Inside a pipette's body a compression spring has two jobs: it pushes the drive nut up, and its lower end holds a soft seal down. You are to design what goes between spring and seal.

Zero is the top of the seal's flange, which is 10.6 mm across. Everything sits in a bore of 14.02 mm. The spring is 12 mm outside and 9.8 mm inside, and presses with 15 to 32 N. A ground piston, 3.99 mm across, passes through the middle with 20 mm of stroke and must never be touched. The drive nut, 8.5 mm across, comes down inside the spring to 5 mm above zero.

The space is dry, and closed but for a slot through the bore's wall, 3.1 mm wide and 29.5 to 52.5 mm above zero, in which the nut's pin slides. Loose particles would ruin the seal. 300 machines a year, one each.

Two things must be centred, the spring and the hole round the piston, and only the bore can do it. The part is therefore a washer with a raised pilot.

Its rim is 13.9 mm across, which lets it shift at most 0.06 mm in the bore. The hole is 4.6 mm, 0.3 mm larger than the piston on each side, so even fully to one side it stays over 0.2 mm clear. The pilot is 9.5 mm across and holds the spring's 9.8 mm inside; a 0.4 mm chamfer lets the coil slip on.

The rim is 1.5 mm thick and covers the seal's whole flange, so the load is spread evenly round it. With the pilot's 2.5 mm the part is 4 mm high, 1 mm below the nut's lowest point.

It is turned from stainless bar. The spring's end works on it at every stroke, and bare stainless has no coating to shed.

The part in CadQuery (millimetres):

```python
"""Seal retainer."""

import cadquery as cq

LEAD_IN = 0.4
RETAINER, RETAINER_PILOT = (4.6, 13.9, 1.5), (9.5, 2.5)  # the body's bore centres it, clear of the piston, and it centres the spring

(bore, outside, thick), (pilot, pilot_h) = RETAINER, RETAINER_PILOT
top = thick + pilot_h

# A half section (radius, z) revolved about z.
retainer = (
    cq.Workplane("XZ")
    .polyline([
        (bore / 2, 0),
        (outside / 2, 0),
        (outside / 2, thick),
        (pilot / 2, thick),
        (pilot / 2, top - LEAD_IN),
        (pilot / 2 - LEAD_IN, top),
        (bore / 2, top),
    ])
    .close()
    .revolve(360, (0, 0, 0), (0, 1, 0))
)

result = retainer
```
